Design the rear wall of a robot's engine hood; mechanics reach switches and the control box through it. Heights are from the floor, x from the middle axle.

- Hood shell, 1.9 thick: roof 1,125 high, ending at x = 1,088; sides at y = ±497, ending on a line from x = 1,120 at 620 high to x = 1,088 at 1,075. Ball corners of radius 50 fill the upper corners. The sill is at 620.
- Hatch, 872 × 158, and below it a screwed panel, 872 × 266. Down the face from 1,078 they cover 18 to 176 and 180 to 446.
- The panel's M6 screws: 195 and 431 down, in the middle and at ±421.
- The hatch's lock cam reaches 161 down.
- Behind: switches around 980 high; control box 715 to 865 high, 380 wide.

Heat and spray; 20 a year.

The shell's sloping edges make the face lean forward by 4 degrees. I roll both sides through 90 degrees and the top through 86, to an outside radius of 50, so the sheet runs smoothly into the shell. It is 1.9 mm DC01 like the shell, laser cut before rolling, and ends 0.2 mm above the sill.

Two windows, each 30 mm smaller than its cover on every side, give the covers a land to lie on. The upper one is 812 × 98, at switch height. The lower one is 812 × 206 and clears the whole control box, so the box comes out through it.

Between them stays a bridge 64 mm high. It carries the lower land of the hatch and the upper land of the panel, and the lock's cam hooks behind it by 15 mm.

Six holes of 8.7 mm take pressed-in M6 nuts, in the middle of the panel's land. The windows' corners have a radius of 10.

CAD program (FreeCAD, mm):

```python
"""Hood rear, drawn with its face level.

x points to the robot's right, y up the face and z out of it. The origin lies 50 inside the outer face,
in the robot at x = 1,088 and 1,075 high; on the outer face, y = 0 is 1,078 high.
"""

import math
import FreeCAD as App
import Part
from FreeCAD import Vector

SIDES = (-1, 1)  # left, right
CLINCH_HOLE = 8.7
SKIN = 1.9
SILL_Z = 620
HALF = 497
EDGE_R = 50
TAIL_X = 1170
ROOF_Z = 1125
TAIL_LEAN = 4
FLAT_Y = HALF - EDGE_R  # where the rolled edges begin
SILL_GAP = 0.2
HATCH_HALF = 436
HATCH_V = (-18, -176)
PANEL_V = (-180, -446)
WINDOW_LAP = 30


def sin(degrees):
    return math.sin(math.radians(degrees))


def cos(degrees):
    return math.cos(math.radians(degrees))


def tan(degrees):
    return math.tan(math.radians(degrees))


def grid(xs, ys, z=0):
    return [Vector(x, y, z) for x in xs for y in ys]


def holes(places, d, depth):
    return [Part.makeCylinder(d / 2, depth, p - Vector(0, 0, depth)) for p in places]


def block(a, b, r):
    """A box from corner a to corner b, with its upright edges rounded."""
    box = Part.makeBox(b[0] - a[0], b[1] - a[1], b[2] - a[2], Vector(*a))
    upright = [e for e in box.Edges if e.BoundBox.XLength < 0.01 and e.BoundBox.YLength < 0.01]
    return box.makeFillet(r, upright)


HOOD_BALL = Vector(TAIL_X - (ROOF_Z - EDGE_R - SILL_Z) * tan(TAIL_LEAN) - EDGE_R / cos(TAIL_LEAN), 0, ROOF_Z - EDGE_R)
REAR = App.Placement(HOOD_BALL, App.Rotation(Vector(0, 1, 0), Vector(-sin(TAIL_LEAN), 0, cos(TAIL_LEAN)),
                                             Vector(cos(TAIL_LEAN), 0, sin(TAIL_LEAN)), "ZXY"))
PANEL_SCREWS = grid((-HATCH_HALF + 15, 0, HATCH_HALF - 15), (PANEL_V[0] - 15, PANEL_V[1] + 15), EDGE_R)


def rolled_edge(center, out, turn=90):
    """The section of an edge that leaves the face towards out and is rolled back by turn degrees around center."""
    def at(r, angle):
        return center + out * (r * sin(angle)) + Vector(0, 0, r * cos(angle))

    inside = EDGE_R - SKIN
    return Part.Face(Part.Wire([
        Part.Arc(at(EDGE_R, 0), at(EDGE_R, turn / 2), at(EDGE_R, turn)).toShape(),
        Part.LineSegment(at(EDGE_R, turn), at(inside, turn)).toShape(),
        Part.Arc(at(inside, turn), at(inside, turn / 2), at(inside, 0)).toShape(),
        Part.LineSegment(at(inside, 0), at(EDGE_R, 0)).toShape(),
    ]))


def make_cover_end(place, turn):
    """The end of a cover, rolled back at its top by turn degrees and at both sides, and cut off level just over the sill."""
    low = -600
    end = Part.makeBox(2 * FLAT_Y, -low, SKIN, Vector(-FLAT_Y, low, EDGE_R - SKIN))
    edges = [rolled_edge(Vector(-FLAT_Y, 0, 0), Vector(0, 1, 0), turn).extrude(Vector(2 * FLAT_Y, 0, 0))]
    for s in SIDES:
        edges.append(rolled_edge(Vector(s * FLAT_Y, 0, 0), Vector(s, 0, 0)).extrude(Vector(0, low, 0)))
    # everything below the sill, level in the robot
    below = Part.makeBox(400, 2 * HALF + 20, 300, Vector(place.Base.x - 100, -HALF - 10, SILL_Z + SILL_GAP - 300))
    return end.multiFuse(edges).cut(below.transformed(place.inverse().toMatrix())).removeSplitter()


rear = make_cover_end(REAR, 90 - TAIL_LEAN)
for top, bottom in (HATCH_V, PANEL_V):
    rear = rear.cut(block((WINDOW_LAP - HATCH_HALF, bottom + WINDOW_LAP, EDGE_R - SKIN),
                          (HATCH_HALF - WINDOW_LAP, top - WINDOW_LAP, EDGE_R), 10))
for hole in holes(PANEL_SCREWS, CLINCH_HOLE, SKIN):
    rear = rear.cut(hole)

result = rear.removeSplitter()
Part.show(result)
```
